- Top plate of a free-standing motion simulator's base. It ties the frame, leg pedestals and electrics drum together.
- Datum: machine centre, y toward the front corner. The three corners lie 120° apart.
- At each corner a pedestal is welded on, 800 to 925 mm out. Its widest point is ±178 across at 875 out; its outer end is ±135 across.
- Two M16 foot studs per corner pass up through the plate, 877 out and ±119 across.
- Underneath: a welded frame of 40 mm box tube, which takes the feet's load. Its 10 mm corner plates lie against the deck under the pedestals, and the feet screw into them. A rim 39 mm high and 3 mm thick is welded along the deck's edge.
- On top: a drum 990 across. M6 press-in studs at (±250, -235), (±250, 255) and (120, 420); the last is the deck's protective earth. Three 4 mm light leads pass at (0, 380).
- Legs push up to 5.4 kN each. People stand on it and touch its edge.
- Indoors; 100 a year.

The feet stand under the pedestals and the frame lies below, so the deck works as a skin that joins them. 3 mm S235 is enough for that, and it welds to everything around it.

The outline is a triangle with corners of 160 mm radius about points 883 out: 1,849 by 1,645 mm. At the pedestal's widest point this leaves 10 mm to the edge for the weld. A disc round the same pedestals would need a 935 mm radius, 2.7 m² of plate instead of 1.8.

The plate is laser-cut flat, with no bends. Holes of 20 mm leave 2 mm round the M16 studs, so the feet bear on the frame's threads and not on the deck. The stud holes are 6 mm, and one 24 mm hole takes a grommet for the three leads. The upper edges are broken by grinding, and powder coating follows welding. The top face is masked round the earth stud, as its tag needs bare metal.

The part in OpenSCAD (millimetres):

```openscad
// Deck.

$fn = 192;
eps = 1;

CORNERS = [-30, 210, 90];

DECK_T = 3;
DECK_R = 883;
DECK_CORNER_R = 160;
FOOT_R = 877;
FOOT_T = 119;
DECK_WAY = [0, 380];
DECK_WAY_D = 24;
DECK_EARTH = [120, 420];
TRAY_STUDS = [for (x = [-250, 250], y = [-235, 255]) [x, y]];

module deck() {
    difference() {
        linear_extrude(DECK_T)
            offset(r = DECK_CORNER_R)
                rotate(90)
                    circle(r = DECK_R, $fn = 3);

        for (a = CORNERS, s = [-1, 1])
            rotate(a)
                translate([FOOT_R, s * FOOT_T, -eps])
                    cylinder(r = 10, h = DECK_T + 2 * eps);

        // for clinch studs
        for (p = concat(TRAY_STUDS, [DECK_EARTH]))
            translate([p[0], p[1], -eps])
                cylinder(r = 3, h = DECK_T + 2 * eps);

        // leads of the floor lights
        translate([DECK_WAY[0], DECK_WAY[1], -eps])
            cylinder(d = DECK_WAY_D, h = DECK_T + 2 * eps);
    }
}

deck();
```
